- Covers a line of green LEDs that shows a robot's movements round its front corner.
- The LEDs sit in a slot through a black ABS cover, 7 mm high and about 238 mm long. The lens closes it from outside against dust and knocks.
- The cover's outer face there is a round corner of 93 mm radius through 81°, running into a straight side. The slot starts where the corner starts and ends 110 mm along the straight side.
- In front of the corner the cover is almost flat, with a bow of about 1 m radius.
- Above and below the slot's middle, about 40 mm of cover is free.
- No screws may show, and a separate forming tool isn't justified at 600 a year.

A narrow strip of clear-coloured sheet is all that the slot needs. Acrylic passes the light, cuts cleanly on the laser and softens enough to be bent hot. The cover itself is bent over a form whose corner is its own 3 mm thickness smaller in radius, so the strip can use that form with 3 mm of packing and needs no tool of its own.

The strip is 3 mm thick and 12 mm high. Over a 7 mm slot that leaves a 2.5 mm land above and below for bonding, which closes the slot all round without screws.

Lengthwise it runs past the slot by 26 mm at the front, onto the bowed part, and by 3 mm on the side. The front overlap gives the bond a nearly flat stretch next to the bend, where a strip that springs open would lift first.

Turned over, the same piece fits the other corner.

The part in build123d (millimetres):

```python
"""Corner lens."""

import math
from build123d import *

SIDES = (-1, 1)
HALF_WIDTH = 370
BODY_DEPTH = 290
FRONT_FLAT, BOW_R, BOW_ANGLE, CORNER_R = 130, 1000, 9, 90
BOW_SINE = math.sin(math.radians(BOW_ANGLE))
BLEND = (HALF_WIDTH - FRONT_FLAT - BOW_R * BOW_SINE - CORNER_R * (1 - BOW_SINE)) / math.cos(math.radians(BOW_ANGLE))
PLAN = [(FRONT_FLAT, 0), (BOW_R * math.radians(BOW_ANGLE), BOW_R), (BLEND, 0), (CORNER_R * math.radians(90 - BOW_ANGLE), CORNER_R), (BODY_DEPTH, 0)]
BREAKS = [sum(length for length, _ in PLAN[:k]) for k in range(1, 5)]
CENTRE_COVER_T = 3
CORNER_LIGHT_H = 12
CORNER_LIGHT_RUN = (268, 535)
CORNER_LENS_T = 3


def on_plan(s, out=0.0):
    """The point s along the body's outline from the middle of the front, set outward by out."""
    x = y = heading = 0.0
    left = abs(s)
    for length, radius in PLAN:
        step = min(left, length)
        if radius:
            x += radius * (math.sin(heading + step / radius) - math.sin(heading))
            y += radius * (math.cos(heading) - math.cos(heading + step / radius))
            heading += step / radius
        else:
            x, y = x + step * math.cos(heading), y + step * math.sin(heading)
        left -= step
    return math.copysign(1, s) * (x + out * math.sin(heading)), y - out * math.cos(heading)


def plan_edges(start, end, out):
    stops = [start, *sorted(s * b for s in SIDES for b in BREAKS if start + 0.01 < s * b < end - 0.01), end]
    trios = [[Vector(on_plan(s, out)) for s in (a, (a + b) / 2, b)] for a, b in zip(stops, stops[1:])]
    return [Edge.make_line(p, r) if ((p + r) / 2 - q).length < 1e-4 else Edge.make_three_point_arc(p, q, r) for p, q, r in trios]


def plan_band(start, end, inner, outer):
    """Section of a sheet that follows the body's outline."""
    ends = [Edge.make_line(on_plan(s, inner), on_plan(s, outer)) for s in (start, end)]
    return Face(Wire(plan_edges(start, end, inner) + plan_edges(start, end, outer) + ends))


with BuildPart() as lens:
    extrude(plan_band(*CORNER_LIGHT_RUN, CENTRE_COVER_T, CENTRE_COVER_T + CORNER_LENS_T), CORNER_LIGHT_H / 2, both=True)

result = lens.part
```
